A linear axis guides its carriage on a row of 5 mm balls along each side wall, and this piece is the fixed track for one row. Take the line of ball centres as datum. The aluminium base has a seat whose back wall lies 5.5 mm outboard, its floor 4 mm below and its roof 4.75 mm above; the roof is a lip that starts 1 mm outboard and can be rolled down. The seat is free over 2,229 mm.

A 0.8 mm wire on the carriage runs 3 mm outboard of the datum, behind the balls. The carriage, with balls and rubber wipers, is slid on from one end. The wipers' round noses have a radius of 2.8 mm about the datum, to press on the groove's flanks. In a hard stop the end ball presses with about 130 N vertically; speed is 1 m/s. We need 1,200 a year.

Rolling balls need a hard track, and the axis is wiped and kept clean, so I choose 440C: drawn to section, hardened and ground. At 2,225 mm it fills the free seat with 4 mm to spare.

The groove is a gothic arch of 2.6 mm radius, 0.52 of the ball, touching at 45°. One row then carries load up, down and outboard. Behind it a relief 1.6 mm wide reaches 3.8 mm outboard. The grinding wheel runs out there, and the wire passes with 0.4 mm on each side and behind.

The top rises 0.75 mm toward the back. A lip rolled down on that slope pushes the raceway both onto the floor and against the back wall. The groove is finished after this, so rolling does not spoil it. Both ends flare by 0.4 mm over 4 mm, so that balls and wipers run on without catching. The wipers set this depth: 0.2 mm is enough for the balls, but opens the groove to a radius of only 2.7 mm, and the noses, with 2.8 mm, would meet the square end edge by 0.1 mm. At 0.4 mm the groove opens to 2.9 mm and clears them by 0.1 mm.

The part in CadQuery (millimetres):

```python
"""Base raceway. Built about the line of the balls; the groove flares at its ends, where balls and wipers run on."""

from math import sqrt
import cadquery as cq

EDGE_R = 0.5
LENGTH = 2400
BLOCK_L = 78
BASE_END = LENGTH - BLOCK_L
BALL_D = 5
ARCH_R = 0.52 * BALL_D  # gothic arch: four-point contact at 45 degrees
ARCH_OFFSET = (ARCH_R - BALL_D / 2) / sqrt(2)
GROOVE_RELIEF_W, GROOVE_RELIEF = 1.6, 3.8  # the grinding wheel's run-out, and the retainer's way
RACE_GAP, RACE_T, RACE_H, RACE_RISE, RACE_LEAD = 0.5, 5, 8, 0.75, (0.4, 4)  # a base raceway's top rises to its back; its lead-in: deep, long; it clears the wipers' noses, 2.8 in radius
RACE_X = (96, BASE_END - 1)
BOTH = (-1, 1)


def ball_groove(half):
    """A gothic arch about the ball's centre, along x; it points to +y."""
    lower, upper = [
        cq.Workplane("YZ").center(-ARCH_OFFSET, s * ARCH_OFFSET).circle(ARCH_R).extrude(half, both=True)
        for s in BOTH
    ]
    relief = (
        cq.Workplane("YZ")
        .center(GROOVE_RELIEF / 2, 0)
        .rect(GROOVE_RELIEF, GROOVE_RELIEF_W)
        .extrude(half, both=True)
        .edges("|X")
        .fillet(EDGE_R)
    )
    return lower.intersect(upper).union(relief)


def base_raceway_blank(half):
    back, half_h = RACE_GAP + RACE_T, RACE_H / 2
    return (
        cq.Workplane("YZ")
        .polyline([(RACE_GAP, -half_h), (back, -half_h), (back, half_h + RACE_RISE), (RACE_GAP, half_h)])
        .close()
        .extrude(half, both=True)
        .edges("|X and >Y")
        .fillet(EDGE_R)
    )


def flare(s, half, deep, long):
    """Opens one end of a ball groove that runs along x."""
    end, inner = s * half, s * (half - 2 * long)
    return (
        cq.Workplane("XY")
        .polyline([(end, 0), (end, BALL_D / 2 + deep), (inner, BALL_D / 2 - deep), (inner, 0)])
        .close()
        .revolve(360, (0, 0, 0), (1, 0, 0))
    )


half = (RACE_X[1] - RACE_X[0]) / 2
raceway = base_raceway_blank(half).cut(ball_groove(half))
for s in BOTH:
    raceway = raceway.cut(flare(s, half, *RACE_LEAD))

result = raceway
```
